Two of these go in each sensor, 100,000 a year. Each lets a finger or pen work a small switch through the case's side wall and keeps out water jets (IPX5) at 0 to 55 °C.

Take the floor of the round recess in the wall as datum. The recess is 7.3 across and 1.0 deep, outward from the datum. A 5.6 hole runs inward from it through 1.45 mm of wall. The switch's plunger faces the hole on its axis, 3.6 inward of the datum; it needs 1.6 N and moves 0.25.

The cap goes in from outside, after the switch is in place. It must not stand more than 1 mm out of the wall, or it will be pressed by accident.

One piece of silicone can be button, return spring and seal together, so there is no sliding joint to leak. It is compression moulded at 70 Shore A, firm enough for the stem to push the switch.

A 7.2 flange sits in the recess. Behind it a 5.9 neck is squeezed into the 5.6 hole, and a 6.7 barb with a tapered nose snaps in behind the wall. The neck is 1.5 long for 1.45 of wall.

The 3 mm stem hangs in a membrane 0.4 thick and 0.8 wide, which bends while the flange stays still. The stem ends 0.2 short of the plunger, so the switch is not held down at rest.

Outside, the stem's tip rises 1.2 from a dish. A pen can press it well in; for a finger that has to be tested, as it stands only about 0.35 out of the wall.

The model, in OpenSCAD:

```openscad
/*
Button cap. 70 Shore A. Flange, neck and barb grip the wall; the pip stands 1.2 proud in a dish, and works the switch after 0.8 with 4 N.
z runs inward from the flange's outer face, so the floor of the wall's recess is at z = 0.9.
*/

$fn = 96;

CAP_D = 7.2;
CAP_FLANGE = 0.9;
CAP_HOLE = 5.6;
CAP_NECK = 1.5;
CAP_L = 4.3;

neck = CAP_HOLE / 2 + 0.15;
seat = CAP_FLANGE + CAP_NECK;
bore = 2.3;
rim = 3.2;
dish = 0.75;
skin = 0.4;
stem = 1.5;
pip = 0.45;
pip_fillet = 0.3;

module cap() {
    rotate_extrude()
        polygon([
            [0, -pip],
            for (a = [-90 : 7.5 : 0])
                [stem - pip_fillet + pip_fillet * cos(a), -pip + pip_fillet + pip_fillet * sin(a)],
            [stem, dish], [bore, dish], [rim, 0],
            [CAP_D / 2, 0], [CAP_D / 2, CAP_FLANGE], [neck, CAP_FLANGE], [neck, seat],
            [neck + 0.4, seat], [neck + 0.4, seat + 0.4], [neck - 0.2, seat + 1], [bore, seat + 1],
            [bore, dish + skin], [stem, dish + skin], [stem, CAP_L], [0, CAP_L],
        ]);
}

cap();
```
